- Closes the service opening in the back of a public patrol robot. Staff open it without a tool, a few times a week; it should hardly show.
- Opening: 170 × 94 mm with 14 mm corners, centred 230 mm above the floor.
- The cover around it is 4 mm thick, with an outside radius of 293 mm about a line 8 mm ahead of the robot's axis. It is upright to about height 246, then curves inward on a 140 mm radius.
- Inside, two magnets, 6 mm across and 3 thick, face backward 268 mm behind the robot's axis, 64 mm either side of centre at height 230. Each sits flush in the end of a fixed post 12 mm across.
- Switch knobs reach to 270 mm behind the axis, 28 mm either side of centre.
- At the top middle there is a recess behind the cover for a fingertip, 16 mm wide and 4 mm deep. It reaches up to height 279, and below height 270 it is open to the space inside.
- 100 a year.

To disappear, the lid has to continue the cover's surface, including the start of its inward curve near the top. I give it the same outside shape and the same 4 mm thickness, with a 1 mm gap all round. The piece cut from the cover would have the right curve but nothing to carry magnets, so the hatch is printed in nylon powder and painted to match.

Two 12 mm bosses on the inside reach to the 268 mm plane and hold a magnet each, in a pocket 6.1 mm wide and 3 mm deep. They meet the fixed posts face to face, so they also set how deep the lid sits. They stop inside the wall and leave no mark outside.

The lid weighs about 60 g, so magnets are enough and there is no hinge or latch to break. A notch in the top edge is 16 mm wide, like the recess behind it, and 12 mm deep; with the gap it opens 13 mm high. A fingertip 12 mm thick goes in whole, 4 + 4 = 8 mm to the back of the recess. For 6 mm round the notch the lid is thinned from behind to 1.5 mm, so the fingertip hooks behind the lower edge and pulls the lid off. A smaller notch doesn't do: a fingertip with a round end of 6 mm radius enters an opening 4 mm high by only 6 − √(6² − 2²) = 0.3 mm, and one 9 mm high by 6 − √(6² − 4.5²) = 2 mm, where only a long nail gets behind the edge. The larger notch shows more than a small one, and its lowest 6 mm look into the space inside; that is the price of opening the lid by hand.

The part in FreeCAD (millimetres):

```python
"""Hatch."""

import math
import FreeCAD as App
import Part
from FreeCAD import Vector

WALL = 4
SKIRT_R, SKIRT_LOW, SKIRT_KNEE, KNEE_R, SKIRT_LEAN, WAIST_Z = 293, 68, 278, 140, 26, 450
SKIRT_SHIFT = 8  # the cover's centre line lies so far ahead of the robot's axis
HATCH_Z, HATCH, HATCH_R, HATCH_MAGNET = 230, (170, 94), 14, (64, -268)
NOTCH, NOTCH_RIM, NOTCH_T = (16, 12), 6, 1.5  # width and depth; the lid is so thin for so far round it
REACH = 400


def skirt_skin(wall):
    lean = math.radians(SKIRT_LEAN)
    r, knee, low, top = SKIRT_R - wall, SKIRT_KNEE - wall * math.tan(lean / 2), SKIRT_LOW - 30, WAIST_Z + 30
    knee_r = KNEE_R - wall
    bend = knee - knee_r * math.tan(lean / 2)  # height at which the knee's arc begins

    def on_arc(angle):
        return Vector(0, SKIRT_SHIFT + r - knee_r + knee_r * math.cos(angle), bend + knee_r * math.sin(angle))

    arc = Part.Arc(on_arc(0), on_arc(lean / 2), on_arc(lean)).toShape()
    side = Part.makePolygon([
        on_arc(lean),
        Vector(0, SKIRT_SHIFT + r - (top - knee) * math.tan(lean), top),
        Vector(0, SKIRT_SHIFT, top),
        Vector(0, SKIRT_SHIFT, low),
        Vector(0, SKIRT_SHIFT + r, low),
        on_arc(0),
    ])
    profile = Part.Face(Part.Wire(side.Edges + [arc]))
    return profile.revolve(Vector(0, SKIRT_SHIFT, 0), Vector(0, 0, 1), 360)


def layer(outer, inner, bounds):
    """What lies between two depths under a skin, inside a prism."""
    return skirt_skin(outer).common(bounds).cut(skirt_skin(inner))


def oblong(size, at, r, grow=0):
    """A prism with rounded corners, from the robot's axis to the back."""
    x, z = at  # seen from behind: x, z
    width, height = size[0] + 2 * grow, size[1] + 2 * grow
    box = Part.makeBox(width, REACH, height, Vector(x - width / 2, -REACH, z - height / 2))
    return box.makeFillet(r + grow, [e for e in box.Edges if abs(e.Length - REACH) < 1e-6])


def hatch_edge(grow=0):
    return oblong(HATCH, (0, HATCH_Z), HATCH_R, grow)


def notch_edge(grow=0):
    """Centred on the lid's top edge, so that its lower half is the notch."""
    return oblong((NOTCH[0], 2 * NOTCH[1]), (0, HATCH_Z + HATCH[1] / 2 - 1), 2, grow)


def hatch_magnets():
    return [Vector(side * HATCH_MAGNET[0], HATCH_MAGNET[1], HATCH_Z) for side in (1, -1)]


BACK = Vector(0, -1, 0)

hatch = layer(0, WALL, hatch_edge(-1))
hatch = hatch.multiFuse([Part.makeCylinder(6, 8, at, BACK) for at in hatch_magnets()]).removeSplitter()
for at in hatch_magnets():
    hatch = hatch.cut(Part.makeCylinder(3.05, 3, at, BACK))
hatch = hatch.cut(layer(NOTCH_T, WALL + 1, notch_edge(NOTCH_RIM)))  # a fingertip hooks behind the thin edge
hatch = hatch.cut(notch_edge())  # finger notch

result = hatch.removeSplitter()
Part.show(result)
```
